This part is the foot of a cassette elevator's lift column. It holds the lead screw's lower bearings and the guide rods' feet on a flat plate. Datum: screw axis and plate top.

- Two 626 bearings, 19 mm outside and 6 mm wide, are stacked on the plate. A motor stall at the lower stop pulls the screw up with 380 N.
- Two 12 mm rods stand on the plate, 17.5 mm each side and 13 mm behind.
- M4 threads in the plate: 21 mm each side, 15 mm in front.
- Two sensor posts, 8 mm wide with M3 screws, stand 14 mm above the plate, 7.5 and 26.5 mm right and 29.5 mm in front.
- The carriage's stop, a 5.5 mm screw head 25 mm left and 5 mm in front, must land 11 mm above the plate. The carriage itself stops at 18.5 mm.
- Room: 36 mm in front, 26.4 mm behind.
- It must earth to the plate.
- 200 a year.

Screw and rods must stay parallel, so one block locates all three, with their bores cut from the same side. It is milled from aluminium 6061-T6, 60 x 61 x 14 mm; the height is that of the sensor posts' feet.

- The bearing bore is 19 mm wide and 12 mm deep, two bearings at their full width. Each may be up to 0.12 mm narrower, so the block doesn't clamp them but leaves up to 0.24 mm of play; the carriage's weight keeps them on the plate, and the screw rises by the play only in a stall. Above the bore a 16 mm hole leaves a 2 mm lip, which holds the screw down: 380 / (π x 19 x 2) = 3.2 MPa in shear.
- The rods pass through 12 mm bores and are held over the full 14 mm.
- A well 7 mm wide and 3 mm deep lets the stop land at 11 mm instead of 14 mm.
- The two M4 screws sit in 6 mm deep seats, so heads and washers stay 1.5 mm below the top. The 9 mm seats take toothed washers, which cut through the anodising and make the earth contact.
- M3 threads 8 mm deep take the posts' screws.

The model, in FreeCAD:

```python
"""Foot block. z = 0 is the plate's top; the screw's axis stands at x = 0, y = 45, and +y points to the rear."""

import FreeCAD as App
import Part
from FreeCAD import Vector

UP = Vector(0, 0, 1)
DOWN = Vector(0, 0, -1)
SIDES = (-1, 1)


def both_sides(*points):
    return [(side * x, *rest) for side in SIDES for x, *rest in points]


PITCH = {2.5: 0.45, 3: 0.5, 4: 0.7, 5: 0.8, 6: 1, 8: 1.25, 12: 1.75}
CLEAR = {2.5: 2.9, 3: 3.4, 4: 4.5, 5: 5.5, 6: 6.6, 8: 9}
TOOTHED_WASHER = {3: (3.2, 6, 0.4), 4: (4.3, 8, 0.5), 5: (5.3, 10, 0.6)}  # DIN 6798 A
TOOTHED_SEAT = {d: washer[1] + 1 for d, washer in TOOTHED_WASHER.items()}
SIDE_FORK_HOLES = 19
SCREW_Y = 45
GUIDE_D, GUIDE_X, GUIDE_Y = 12, 17.5, 58
GUIDES = both_sides((GUIDE_X, GUIDE_Y))
FOOT_HALF, FOOT_Y, FOOT_H = 30, (10, 71), 14
FOOT_SCREWS, FOOT_SINK = both_sides((21, 30)), 6
FOOT_BEARING = (6, 10.2, 19, 6)
FOOT_BORE = 16
LIFT_FLAG_X = 17
HOME_SENSOR_Y = 15.5
HOME_SENSOR_SCREWS = [(LIFT_FLAG_X + side * SIDE_FORK_HOLES / 2, HOME_SENSOR_Y) for side in SIDES]
DOWN_STOP = (-25, 40)
STOP_WELL_D, STOP_WELL = 7, 3  # in the foot block, for the lower stop's head


def level(points, z):
    return [Vector(x, y, z) for x, y in points]


def holes(shape, points, way, d, depth):
    """Holes from a face; way points out of the face."""
    return shape.cut([Part.makeCylinder(d / 2, depth, at, way * -1) for at in points])


def drilled(shape, points, way, d, depth):
    """Blind holes that end in the drill's point."""
    shape = holes(shape, points, way, d, depth)
    return shape.cut([Part.makeCone(d / 2, 0, 0.3 * d, at - way * depth, way * -1) for at in points])


def tapped(shape, points, way, d, depth, further=3):
    """Blind threads; the tap drill goes some pitches further."""
    shape = drilled(shape, points, way, d - PITCH[d], depth + further * PITCH[d])
    return holes(shape, points, way, d, depth)


outside, width = FOOT_BEARING[2:]
foot = Part.makeBox(2 * FOOT_HALF, FOOT_Y[1] - FOOT_Y[0], FOOT_H, Vector(-FOOT_HALF, FOOT_Y[0], 0))
foot = foot.makeFillet(2, [e for e in foot.Edges if e.BoundBox.ZLength > FOOT_H / 2])
foot = holes(foot, [Vector(0, SCREW_Y, 0)], DOWN, FOOT_BORE, FOOT_H)
foot = holes(foot, [Vector(0, SCREW_Y, 0)], DOWN, outside, 2 * width)  # keeps the screw's two bearings on the plate
foot = holes(foot, level(GUIDES, 0), DOWN, GUIDE_D, FOOT_H)
for d, depth in ((CLEAR[4], FOOT_H), (TOOTHED_SEAT[4], FOOT_SINK)):
    foot = holes(foot, level(FOOT_SCREWS, FOOT_H), UP, d, depth)
foot = tapped(foot, level(HOME_SENSOR_SCREWS, FOOT_H), UP, 3, 8)
foot = holes(foot, [Vector(*DOWN_STOP, FOOT_H)], UP, STOP_WELL_D, STOP_WELL)

result = foot.removeSplitter()
Part.show(result)
```
